This is the lower of two centre plates, 45 mm apart, in an eight-arm drone. Datum: its centre, X to the nose.

- Arm clamps, 50 mm long, start at (138, 0), (0, ±130), (-143, 0) and (±68.5, ±116.8), and point outward at 0, ±90, 180, ±37.7 and ±142.3°. Each has M3 threads 4 and 46 mm along, 16.7 to each side, and 3 mm dowels between them. Each arm brings up to 44 N m.
- Posts below, M6: (±114.3, ±152.2).
- Spacers, M3: (±139, ±56). Power board, M3: (±22.5, ±22.5).
- Canopy stays, 12 mm in diameter, pass the plate upright at (±38, ±147) and must stay clear of it.
- Eight hot speed controllers, M3 from above with no access below: radii 78 and 112, at 0, ±59.6, ±90, ±120.4, 180°.
- Battery tray below, M4: (±97, ±104), (±118, ±104).
- Main leads rise at the centre, thin cables at radius 112, -75° and 105°. Cooling air must pass.

The hull leaves 12 mm beyond post axes, and 10 beyond the other clamps. Fifty a year.

The plate must locate eight arms, carry their bending together with the plate above, and take heat from the controllers. Aluminium 6061 does all three, and laser cutting suits a flat part with this many holes.

An arm's 44 N m becomes about 1 kN of push or pull in each plate. A 48 mm wide tip, less two screw holes and a dowel hole, leaves 76 mm² at 2 mm thickness: 13 MPa.

The outline has a tip for each arm and a notch between neighbours. The four diagonal tips run on to cover the posts.

Two tight dowel holes per clamp would fight each other. The inner one is therefore reamed to 3.03 mm and places the clamp; the outer is drilled 3.2 mm and only aims it. Both are cut small by laser and finished in one jig.

Controller holes are 4.2 mm, for clinch nuts, since nobody can hold a nut below. A 44 mm hole passes the main leads, and four more pass air between the controllers. Two 12 mm holes take grommets for the thin cables.

The part in build123d (millimetres):

```python
"""Lower plate."""

import math
from build123d import *

ARM_Z = 720
SPLAY = 37.7  # of the diagonal arms, from X
CORNER_X, CORNER_Y = 290, 288  # hinges of the diagonal arms
NOSE_HINGE, SIDE_HINGE, TAIL_HINGE = 418, 364, 377
REACH, NOSE_REACH = 453, 420  # hinge to rotor axis
INNER_W = 25
INNER_H = 40
INNER_LONG, INNER_SHORT = 251, 205
BOND = 0.4
DOWEL_PLAY = 0.03
ARMS = [  # hinge x, y, heading, inner tube, reach, blade angle
    (NOSE_HINGE, 0, 0, INNER_LONG, NOSE_REACH, 108),
    (CORNER_X, CORNER_Y, SPLAY, INNER_LONG, REACH, 144),
    (0, SIDE_HINGE, 90, INNER_SHORT, REACH, 18),
    (-CORNER_X, CORNER_Y, 180 - SPLAY, INNER_LONG, REACH, 33),
    (-TAIL_HINGE, 0, 180, INNER_SHORT, REACH, 72),
    (-CORNER_X, -CORNER_Y, 180 + SPLAY, INNER_LONG, REACH, 145),
    (0, -SIDE_HINGE, 270, INNER_SHORT, REACH, 160),
    (CORNER_X, -CORNER_Y, -SPLAY, INNER_LONG, REACH, 36),
]
FORK_BACK = 29
PLATE_T = 2
UPPER_T = 3
CLAMP_FLOOR = 5
CLAMP_L = 50
PILLAR_D = 8
CLAMP_GAP, DECK_GAP = INNER_W + BOND, CLAMP_FLOOR + INNER_H  # across the channel, and between the plates
CLAMP_DOWEL, CLAMP_DOWELS = 3, [(PILLAR_D / 2, 0), (CLAMP_L - PILLAR_D / 2, 0)]
AIMING_HOLE = 3.2  # the inner dowel places a clamp; the outer one only aims it, in a wider hole
PILLARS = [(x, side * (CLAMP_GAP + PILLAR_D) / 2) for x in (PILLAR_D / 2, CLAMP_L - PILLAR_D / 2) for side in (-1, 1)]
UPPER_Z = ARM_Z + INNER_H / 2  # underside of the upper plate
LOWER_Z = UPPER_Z - DECK_GAP - PLATE_T  # underside of the lower plate
PLATE_TIP, PLATE_NOTCHES = 24, [(146, 72, 20), (30, 124, 12)]  # x, y, radius
PLATE_WAY, AIR_WAY_AT = 44, (80, 46)  # holes in the lower plate: one for the main leads, and four for cooling air
STANDOFF_AT = (139, 56)
POST_S = 222
POST_NECK = 15
POST_X = CORNER_X - POST_S * math.cos(math.radians(SPLAY))
POST_Y = CORNER_Y - POST_S * math.sin(math.radians(SPLAY))
POST_IN = FORK_BACK + INNER_LONG - POST_S  # from the arm's root
SPACER_D = 20
TRAY_SCREWS_X = (97, 118)
TRAY_SCREW_Y = 104
CLINCH = {3: (4.2, 6.3, 1.5), 4: (5.4, 7.9, 2)}  # self-clinching nuts: hole, body, height
ESC_R = 95
ESC_HOLES = 34
POWER_HOLES = 45
GROMMET_HOLE = 12
M3_CLEAR = 3.4
M4_CLEAR = 4.5
M6_CLEAR = 6.6
CUT = Mode.SUBTRACT
ENDS = (-1, 1)


def rounded(corners):
    """A face through corners (x, y) or (x, y, radius)."""
    clockwise = sum(a[0] * b[1] - b[0] * a[1] for a, b in zip(corners, corners[1:] + corners[:1])) < 0
    with BuildSketch() as sketch:
        Polygon(*[c[:2] for c in corners[:: -1 if clockwise else 1]], align=None)
        for x, y, radius in (c for c in corners if len(c) > 2 and c[2]):
            fillet(sketch.vertices().sort_by_distance((x, y, 0))[0], radius)
    return sketch.face()


def four(x, y):
    return [(x, y), (-x, y), (-x, -y), (x, -y)]


def polar(radius, angle):
    return radius * math.cos(math.radians(angle)), radius * math.sin(math.radians(angle))


def spot(place, x=0, y=0, z=0):
    return (place * Pos(x, y, z)).position


HINGES = [Location((x, y, ARM_Z), (0, 0, heading)) for x, y, heading, *_ in ARMS]
ROOTS = [hinge * Pos(-FORK_BACK - arm[3], 0, -INNER_H / 2 - CLAMP_FLOOR) for hinge, arm in zip(HINGES, ARMS)]
ESC_ANGLES = [math.degrees(math.atan2(root.position.Y, root.position.X)) for root in ROOTS]
ESCS = [Rot(0, 0, angle) * Pos(ESC_R, 0, LOWER_Z + PLATE_T) for angle in ESC_ANGLES]
POSTS = four(POST_X, POST_Y)


def plate_corners(lower):
    """A point for each arm, and a notch between neighbours. The lower plate reaches out over the posts."""
    notches = sorted(((*p, radius) for x, y, radius in PLATE_NOTCHES for p in four(x, y)), key=lambda p: math.atan2(p[1], p[0]) % math.tau)
    corners = []
    for index, (root, notch) in enumerate(zip(ROOTS, notches)):
        tip = [(CLAMP_L + 2, -PLATE_TIP, 5), (CLAMP_L + 2, PLATE_TIP, 5)]
        if lower and index % 2:
            tip[1:1] = [(POST_IN + SPACER_D / 2, side * POST_NECK / 2, 5) for side in ENDS]
        corners += [(spot(root, x, y).X, spot(root, x, y).Y, radius) for x, y, radius in tip] + [notch]
    return corners


def centre_plate(lower, holes, windows):
    with BuildPart() as plate:
        with BuildSketch():
            add(rounded(plate_corners(lower)))
            screws = [(spot(root, *pillar).X, spot(root, *pillar).Y) for root in ROOTS for pillar in PILLARS] + four(*STANDOFF_AT)
            for d, places in [(M3_CLEAR, screws), *holes]:
                with Locations(*places):
                    Circle(d / 2, mode=CUT)
            for x, y, long, wide in windows:
                with Locations((x, y)):
                    RectangleRounded(long, wide, 3, mode=CUT)
        extrude(amount=PLATE_T if lower else UPPER_T)
    return plate.part


ESC_SCREWS = [esc * Pos(side * ESC_HOLES / 2, 0, 0) for esc in ESCS for side in (-1, 1)]
POWER_POSTS = four(POWER_HOLES / 2, POWER_HOLES / 2)
TRAY_SCREWS = [place for x in TRAY_SCREWS_X for place in four(x, TRAY_SCREW_Y)]
INNER_DOWELS, OUTER_DOWELS = ([tuple(spot(root, *dowel))[:2] for root in ROOTS] for dowel in CLAMP_DOWELS)
SERVO_WAYS = [polar(112, angle) for angle in (-75, 105)]  # the cradle's cables pass the lower plate here

holes = [(M3_CLEAR, POWER_POSTS), (CLINCH[3][0], [tuple(screw.position)[:2] for screw in ESC_SCREWS]), (M4_CLEAR, TRAY_SCREWS), (M6_CLEAR, POSTS)]
holes += [(CLAMP_DOWEL + DOWEL_PLAY, INNER_DOWELS), (AIMING_HOLE, OUTER_DOWELS), (GROMMET_HOLE, SERVO_WAYS), (PLATE_WAY, [(0, 0), *four(*AIR_WAY_AT)])]

result = centre_plate(True, holes, [])
```
